Inside a robot's spherical head, one bracket stands on the neck and carries the axis about which the head nods. The datum is the point where the nod axis crosses the neck's axis. The neck ends 69 mm below in a 36 mm flange, with four M3 threads on a 13.5 mm radius at 45° and an 11 mm bore that brings up leads.

The nodding frame's inner face on the robot's left, at 42.5 mm, bolts to a servo's disc, which stands 17.5 mm above the underside of the servo's ears. The servo's body is 40.4 × 20 mm and 26.7 mm deep below the ears, its shaft 10.1 mm from one end; the ear holes are 49.5 × 10 mm apart. On the right, the frame holds a 5 × 16 × 5 mm bearing whose inner side lies at 27 mm. The frame leaves 43 mm in front and 48 mm behind. The head weighs 0.8 kg and may be pushed sideways with 40 N. Eighty are required yearly.

One side of the head hangs on the servo's output and the other on a small bearing, so a U-shaped bracket that holds both in line is the direct answer. It is hidden, so it is printed in PA12 and left bare.

The walls are 8 mm thick and 34 mm wide, with outer faces 25 mm from the centre. That puts the servo's ears where its disc meets the frame. The servo slides in from outside through a 41.2 × 20.8 mm window and is held by tapping screws in 2.3 mm pilots.

On the right, an 8.4 mm boss stands 2 mm proud and touches only the bearing's inner ring, so the outer ring turns freely. A 5.2 mm hole takes an M5 pivot screw.

The 5 mm floor has four 3.4 mm holes over the neck's threads and a 13 mm hole for the leads. It is weakest across two screw holes, where 27.2 mm of width remains: 40 N on one wall alone gives 40 × 66.5 / (27.2 × 5² / 6) = 23 MPa, about half of what printed nylon bears.

The part in CadQuery (millimetres):

```python
"""Nod yoke. Holds the nod servo on one side and the pivot on the other."""

import cadquery as cq

HEAD_Z = 946
BEAM_Z = 790
BEAM_T = 4
SERVO_L = 40.4
SERVO_W = 20
SERVO_AXIS = 10.1
SERVO_PITCH = (49.5, 10)
SERVO_MID = SERVO_AXIS - SERVO_L / 2
NECK_BORE = 11
NECK_TOP = 83
NECK_HEAD_R = 13.5
YOKE_X0, YOKE_X1, YOKE_W, YOKE_T, YOKE_TOP, PIVOT_X = 17, 25, 34, 5, 22, -27
YOKE_Z = BEAM_Z + BEAM_T + NECK_TOP - HEAD_Z
CLEAR = {2.2: 2.6, 2.5: 2.9, 2.9: 3.4, 3: 3.4, 3.5: 4, 4: 4.5, 4.2: 4.8, 5: 5.5, 6: 6.6, 8: 9}
PILOT = {2.2: 1.75, 2.9: 2.3, 3.5: 2.8, 4.2: 3.3}  # for thread-forming screws

NOD_SERVO = cq.Workplane("YZ", origin=(YOKE_X1, 0, SERVO_MID))
PIVOT = cq.Workplane("YZ", origin=(PIVOT_X, 0, 0))
FLOOR = cq.Workplane("XY", origin=(0, 0, YOKE_Z + YOKE_T))

yoke = (
    cq.Workplane("XY", origin=(0, 0, YOKE_Z))
    .box(2 * YOKE_X1, YOKE_W, YOKE_TOP - YOKE_Z, centered=(True, True, False))
    .edges("|X and >Z")
    .fillet(8)
)
gap = (
    FLOOR.box(2 * YOKE_X0, 2 * YOKE_W, 150, centered=(True, True, False))
    .edges("|Y")
    .fillet(3)
)
yoke = (
    yoke.cut(gap)
    .cut(NOD_SERVO.rect(SERVO_W + 0.8, SERVO_L + 0.8).extrude(-YOKE_X1))
    .cut(
        NOD_SERVO.rarray(SERVO_PITCH[1], SERVO_PITCH[0], 2, 2)
        .circle(PILOT[2.9] / 2)
        .extrude(-(YOKE_X1 - YOKE_X0))
    )
    .union(PIVOT.circle(8.4 / 2).extrude(3))
    .cut(PIVOT.circle(5.2 / 2).extrude(-PIVOT_X))
    .cut(FLOOR.polarArray(NECK_HEAD_R, 45, 360, 4).circle(CLEAR[3] / 2).extrude(-YOKE_T))
    .cut(FLOOR.circle((NECK_BORE + 2) / 2).extrude(-YOKE_T))
)

result = yoke
```
